- Sits between a spring and a plastic gear in a slip clutch, and gives the gear an even face to slide on.
- Datum: the gear's lower face. The acetal there is solid from 22.5 to 26.8 mm diameter.
- A hub of 21.8 mm passes through the middle.
- Spring: a wave washer with three crests, 26.6 × 22.4 mm, 3.2 mm high when free, 9.4 N/mm.
- The spring's other side rests on a plate 2.1 mm below the gear.
- The clutch wants 15 N, give or take 2 N.
- It slides only when someone forces the robot's head, dry, with no later service. Friction must stay the same for years.
- 50,000 a year.

Three spring crests bearing directly on acetal would dig in, and the slip torque would drift. A flat steel ring spreads the 15 N over about 160 mm², or 0.1 MPa.

Thickness sets the spring force. At 0.5 mm the spring is left with 1.6 mm, so it gives (3.2 − 1.6) × 9.4 = 15 N. Each 0.1 mm of error would change that by about 1 N, which rolled strip holds easily.

The ring is 26.6 mm outside, so when centred it lies on the solid part of the gear and inside the tooth roots. The 22.4 mm bore clears the hub by 0.3 mm a side. Pushed over by that much, the ring's edge reaches 13.6 mm from the axis and passes the roots by 0.2 mm. That does no harm: it lies below the teeth, and the tips of the pinion that drives the gear come no nearer the axis than 13.7 mm.

I choose 304 stainless because rust, or a plating that wears through, would change the friction. It is holed and blanked from strip at one stroke, then tumbled, since a burr would score the gear.

The part in OpenSCAD (millimetres):

```openscad
// Friction washer. z = 0 is its lower face, on the spring; the gear's lower face rests on its top, at z = 0.5.

$fn = 96;

CLUTCH_D = 26.6;
CLUTCH_BORE = 22.4;
SHIM_T = 0.5;
eps = 0.01;

difference() {
    cylinder(d = CLUTCH_D, h = SHIM_T);
    translate([0, 0, -eps])
        cylinder(d = CLUTCH_BORE, h = SHIM_T + 2 * eps);
}
```
